Behind each side opening of a steel robot cabinet, something must support a lift-off hatch flush with the 1.5 mm wall. In y (from the axle, front negative) and z (from the floor), the hatch's nominal outline is −423, 600; 123, 600; 123, 799; −255, 799; −423, 698. The hatch itself is 1 mm smaller all round, and the wall's opening 1 mm larger. Two pins on the hatch, 5.5 mm at the root, stand at y −235, z 612 and 787. Four magnets, with 13 mm noses 1.5 mm long, hold it from inside at (−400, 610), (−200, 610), (−200, 789) and (−413, 680). At the rear, two bent tongues on the hatch hook behind an edge at y 115. A reinforcing bar, 6.35 mm thick and welded to the wall's inside, ends just below at z 591, and the wall's top bend begins at z 814. Needed: 600 a year.

A joggled edge round the opening would have to be pressed, and that needs a tool. A flat ring of sheet behind the wall gives the same step. It sets a hatch of the wall's thickness flush, and in the wall's own 1.5 mm DC01 it welds well to it.

The ring reaches 8 mm beyond the nominal outline, so it laps the wall by 7 mm. More would run into the bar: its lower edge is at z 592. That is too narrow for spot welds: in 1.5 mm sheet they want a lap of about 15 mm, and here they would sit 3.5 mm from both edges and blow out. So the ring is TIG-welded from inside, with beads 10 mm long about every 60 mm along its outer edge. At the bottom they bridge the 1 mm to the bar. Inward it is 20 mm wide, which takes pins and magnets. Only the rear side is narrowed to 8 mm, so its edge lies at y 115 for the tongues.

The magnet holes are 13.3 mm. As the sheet is as thick as the noses are long, these end flush and touch the hatch. The pin holes are 6.6 mm, which leaves the pins 0.55 mm all round for coating and for the swing onto them. Flat and laser-cut, the ring serves either side.

CAD program (build123d, mm):

```python
"""Hatch frame. The rebate behind a hatch, TIG-welded to the wall along its outer edge"""

from build123d import *

SKIN = 1.52
HATCH = [(-423, 600), (123, 600), (123, 799), (-255, 799), (-423, 698)]  # y, z
HATCH_LAP, HATCH_REBATE, HATCH_REAR_REBATE, STUD_HOLE = 8, 20, 8, 6.6
HATCH_PINS = [(-235, 612), (-235, 787)]  # they locate the hatch
HATCH_MAGNETS, MAGNET_NOSE = [(-400, 610), (-200, 610), (-200, 789), (-413, 680)], 13


def edges_of(points):
    return list(zip(points, points[1:] + points[:1]))


def outline(points, r=0):
    """A flat outline with its corners rounded."""
    with BuildSketch() as s:
        area = sum(a[0] * b[1] - a[1] * b[0] for a, b in edges_of(list(points)))
        Polygon(*(points if area > 0 else points[::-1]), align=None)
        if r:
            fillet(s.vertices(), r)
    return s.sketch


def grown(points, by):
    """A counter-clockwise outline moved outward."""
    points = [Vector(*p) for p in points]
    out = [Vector((b - a).Y, -(b - a).X).normalized() for a, b in edges_of(points)]
    return [tuple(p + (m + n) * by / (1 + m.dot(n)))[:2] for p, m, n in zip(points, out[-1:] + out[:-1], out)]


def holes(plane, places, d, depth):
    """Drills into the part that is being built, from plane against its normal."""
    with Locations(*(plane.location * Pos(*p) for p in places)):
        Cylinder(d / 2, depth, align=(Align.CENTER, Align.CENTER, Align.MAX), mode=Mode.SUBTRACT)


with BuildPart() as p:
    with BuildSketch():
        add(outline(grown(HATCH, HATCH_LAP), 4))
        add(outline([(y + (HATCH_REBATE - HATCH_REAR_REBATE) * (y > 0), z) for y, z in grown(HATCH, -HATCH_REBATE)], 8), mode=Mode.SUBTRACT)
    extrude(amount=SKIN)
    holes(Plane.XY.offset(SKIN), HATCH_PINS, STUD_HOLE, SKIN)
    holes(Plane.XY.offset(SKIN), HATCH_MAGNETS, MAGNET_NOSE + 0.3, SKIN)

result = p.part
```
